- Holds a radio antenna clear of the water when a small underwater vehicle surfaces.
- Foot: an M6 stud that stands 13 mm out of a nut; the nut's top is the datum.
- Head: the antenna, 18 g and 110 mm tall, with an M6 stud 12 mm long. Its base must be at least 775 above the datum.
- The antenna's cable runs outside and is lashed on.
- Under water it is dragged along broadside at 0.5 m/s.
- Weight up here counts against stability, and volume above the surface is lost buoyancy: keep both small.
- Two a year, for fresh water and marinas.

Both neighbours end in M6 studs, so the simplest mast is a tube whose bore is already the core of an M6 thread. Stock 6061 tube of 9.525 with a 2.3 wall has a bore of 4.9: saw it, tap 16 deep at both ends, paint it. No end fittings are needed, and both studs fit with room to spare.

Length is 885, which puts the antenna's base 110 above the minimum. The tube weighs about 125 g and displaces 63 cm³.

Drag at 0.5 m/s is ½ × 1,000 × 0.5² × 1.2 × 0.0084 m² = 1.3 N, or 0.7 N m at the foot with the antenna's share. The tapped end, 9.5 outside and 6 inside, then sees 10 MPa. Its square-sawn face bears on the nut and steadies the joint.

The part in FreeCAD (millimetres):

```python
"""Mast."""

import FreeCAD as App
import Part
from FreeCAD import Vector

MAST_D = 9.525
MAST_WALL, MAST_L, MAST_THREAD = 2.3, 885, 16  # with the antenna it stands 1 m high


def sleeve(bore, d, z0, z1):
    """A plain ring."""
    base = Vector(0, 0, z0)
    outer = Part.makeCylinder(d / 2, z1 - z0, base)
    return outer.cut(Part.makeCylinder(bore / 2, z1 - z0, base))


mast = sleeve(MAST_D - 2 * MAST_WALL, MAST_D, 0, MAST_L)
for z in (0, MAST_L - MAST_THREAD):
    mast = mast.cut(Part.makeCylinder(3, MAST_THREAD, Vector(0, 0, z)))

result = mast
Part.show(result)
```
